- A guide robot's laser scanner looks out through a slot in the white front cover. This part closes the slot below and behind, so that nobody looks into the machine.
- Datum: centreline, at the slot's lower edge; x left, y back, z up (mm).
- The slot in the cover is 26 high and 450 long. The cover's inside runs from about (±220, -205) round a nose at y -296.
- Scanner: upright cylinder, 76 mm, axis at y -254, from z -19 to 22. It stands on its own support, and this part is lowered over it.
- Above: a deck plate with its underside at z 27 and M4 threads at (±90, -177) and (±160, -177).
- Behind: two bearing blocks with front faces at y -167.5.
- Carries only itself; dust and cleaning cloths reach it.
- Quantity: 300 a year.

Nothing rests on this part, so it can be thin: 1.5 mm aluminium 5052, laser-cut and bent twice. One sheet gives floor, back wall and fixing flange. It is powder coated white to match the cover, and the edge that lies open in the slot is broken first.

The back wall stands at y -190 and leaves about 105 mm of depth at the nose. The flange on top runs back to y -168, half a millimetre short of the bearing blocks, and takes four M4 screws from below.

The front edge follows the cover at a gap of 1.5 mm. Round the scanner I leave 2 mm. That circle would end about half a millimetre from the front edge and leave a sliver, so a 30 mm wide opening runs out to the front instead. It leaves tips 3.4 mm wide on the floor, and up to 7 mm open between scanner and cover. An opening 56 mm wide would leave a corner on each side of the scanner that is up to 16 mm deep, where people could look into the machine.

Soft foam, glued on after coating, closes both ends. The back wall ends at x ±217 but the slot at ±225, which alone would leave a strip 8 mm wide open at each end: a block of foam behind each end of the wall, 15 mm thick and 27 high, stands 11 mm past the end and presses against the cover. The floor ends at x ±217 too, while the cover widens behind y -205, which alone would leave a wedge in front of the wall that grows to about 7.5 mm: a second block of the same foam under each end of the floor, 15 mm thick, from y -205 to -180, also stands 11 mm past the end. The first block reaches from the flange down to the level of the floor's underside, so that it meets the second and leaves no slit between them.

The model, in FreeCAD:

```python
"""Slot floor."""

import math
import FreeCAD as App
import Part
from FreeCAD import Vector

FORMED_WALL = 3
BASE_ROWS = [
    (25, 274, -307, 226, 60, 4.7, 3.3, 0.11, -0.08),
    (110, 269.5, -302.5, 221.5, 60, 4.7, 3.3, 0.11, -0.08),
    (165, 264, -297, 217, 58, 4.5, 3.3, 0.11, -0.08),
    (255, 243, -271, 204, 50, 3.7, 3.3, 0.10, -0.07),
    (320, 221, -242, 186, 35, 3.2, 3.3, 0.08, -0.05),
    (354, 205, -225, 160, 18, 3, 3.4, 0.06, 0),
    (373, 187, -213, 127, 0, 3, 3.5, 0.05, 0.05),
    (381, 178, -208, 111, -6, 3, 3.5, 0.05, 0.06),
]
SLOT_Z = 150
SLOT_BACK_Y = -190
CLEAR = {3: 3.4, 4: 4.5, 5: 5.5, 8: 9, 10: 11}  # clearance holes
DECK_Z = 177
SCANNER_Y = -254
SCANNER_D = 76
FLOOR_T, FLOOR_HALF, FLOOR_FLANGE, FLOOR_SCREWS = 1.5, 217, 22, [(x, SLOT_BACK_Y + 13) for x in (-160, -90, 90, 160)]


def running(steps):
    """The running total of the steps, from 0."""
    run = [0]
    for step in steps:
        run.append(run[-1] + step)
    return run


def row_at(rows, s):
    """The row at s (0 to 1), on curves that pass through the given rows and never overshoot them."""
    steps = [math.hypot(b[0] - a[0], max(abs(v - u) for u, v in zip(a[1:4], b[1:4]))) for a, b in zip(rows, rows[1:])]
    rates = [[(v - u) / h for u, v in zip(a, b)] for a, b, h in zip(rows, rows[1:], steps)]
    slopes = [rates[0], *([2 * p * q / (p + q) if p * q > 0 else 0 for p, q in zip(a, b)] for a, b in zip(rates, rates[1:])), rates[-1]]
    run = running(steps)
    k = min(sum(r <= s * run[-1] for r in run), len(steps)) - 1
    t, h = (s * run[-1] - run[k]) / steps[k], steps[k]
    return [(1 + 2 * t) * (1 - t) ** 2 * a + t * (1 - t) ** 2 * h * p + t * t * (3 - 2 * t) * b + t * t * (t - 1) * h * q
            for a, b, p, q in zip(rows[k], rows[k + 1], slopes[k], slopes[k + 1])]


def station(rows, level):
    """The s at which the rows reach that level."""
    low, high = 0, 1
    for _ in range(30):
        middle = (low + high) / 2
        low, high = (middle, high) if row_at(rows, middle)[0] < level else (low, middle)
    return high


def arch(half, depth, n, lean, count):
    """Evenly spaced points (across, out) on half an outline, counter-clockwise. The flanks lean in by lean."""
    fine = []
    for k in range(241):
        c, s = math.cos(k * math.pi / 240), math.sin(k * math.pi / 240)
        r = (abs(c) ** n + abs(s) ** n) ** (-1 / n)
        fine.append((math.copysign(r, depth) * c * (half - lean * abs(depth) * r * s), r * s * depth))
    run = running([math.dist(a, b) for a, b in zip(fine, fine[1:])])
    points = []
    for k in range(count + 1):
        s = run[-1] * k / count
        i = min(sum(r <= s for r in run), 240)
        part = (s - run[i - 1]) / (run[i] - run[i - 1])
        points.append(tuple(a + (b - a) * part for a, b in zip(fine[i - 1], fine[i])))
    return points


def base_outline(row):
    z, half, front, back, mid, n_front, n_back, lean_front, lean_back = row
    bow, stern = arch(half, front - mid, n_front, lean_front, 26), arch(half, back - mid, n_back, lean_back, 20)
    return [Vector(x, mid + y, z) for x, y in bow[:-1] + stern[:-1]]


def ring(s, grow=0):
    """The points of a section, moved within its plane so that the surface grows by that much."""
    here, further, points = base_outline(row_at(BASE_ROWS, s)), base_outline(row_at(BASE_ROWS, s + 1e-4)), []
    for i, point in enumerate(here):
        along = here[(i + 1) % len(here)] - here[i - 1]
        normal = along.cross(further[i] - point)
        normal.normalize()
        way = Vector(normal.x, normal.y, 0)
        points.append(point + way * (grow / way.dot(way)))
    return points


def arcs(points):
    """Arcs through an odd number of points."""
    return [Part.Arc(*points[k:k + 3]).toShape() for k in range(0, len(points) - 2, 2)]


def inside_base(z, gap):
    """Points round the inside of the base at that height, from the robot's right round the front and back again."""
    return [Vector(p.x, p.y, 0) for p in ring(station(BASE_ROWS, z), -FORMED_WALL - gap)]


def prism(edges):
    """The area within the edges, extruded 40 up and 40 down."""
    solid = Part.Face(Part.Wire(edges)).extrude(Vector(0, 0, 80))
    return solid.translated(Vector(0, 0, -40))


def bend(sheet, corners, radius):
    """Round the sheet's long edges at those corners (y, z)."""
    spots = [Vector(0, y, z) for y, z in corners]
    edges = [e for e in sheet.Edges if any(e.CenterOfMass.distanceToPoint(spot) < 0.01 for spot in spots)]
    return sheet.makeFillet(radius, edges)


rise, t = DECK_Z - SLOT_Z, FLOOR_T

# folded sheet, bent to an inner radius of t
back, end = SLOT_BACK_Y, SLOT_BACK_Y + FLOOR_FLANGE
section = [(-320, -t), (back + t, -t), (back + t, rise - t), (end, rise - t), (end, rise), (back, rise), (back, 0), (-320, 0)]
outline = Part.makePolygon([Vector(-250, y, z) for y, z in section + section[:1]])
sheet = Part.Face(outline).extrude(Vector(500, 0, 0))
sheet = bend(sheet, [(back, 0), (back + t, rise - t)], t)
sheet = bend(sheet, [(back + t, -t), (back, rise)], 2 * t)

front = inside_base(SLOT_Z, 1.5)[7:20]
corners = [Vector(FLOOR_HALF, -205, 0), Vector(FLOOR_HALF, -150, 0), Vector(-FLOOR_HALF, -150, 0), Vector(-FLOOR_HALF, -205, 0)]
sides = Part.makePolygon([front[-1], *corners, front[0]])
part = sheet.common(prism(arcs(front) + sides.Edges))  # foam blocks, glued on, close the ends

# scanner opening
radius, half = SCANNER_D / 2 + 2, 15
mouth_y = SCANNER_Y - math.sqrt(radius ** 2 - half ** 2)
right, left = Vector(half, mouth_y, 0), Vector(-half, mouth_y, 0)
round_scanner = Part.Arc(right, Vector(0, SCANNER_Y + radius, 0), left).toShape()
mouth = Part.makePolygon([left, Vector(-half, SCANNER_Y - 60, 0), Vector(half, SCANNER_Y - 60, 0), right])  # takes out the sliver before the scanner; wider, it would let people look in
part = part.cut(prism([round_scanner] + mouth.Edges))

for x, y in FLOOR_SCREWS:
    part = part.cut(Part.makeCylinder(CLEAR[4] / 2, rise + 10, Vector(x, y, -5)))

result = part
Part.show(result)
```
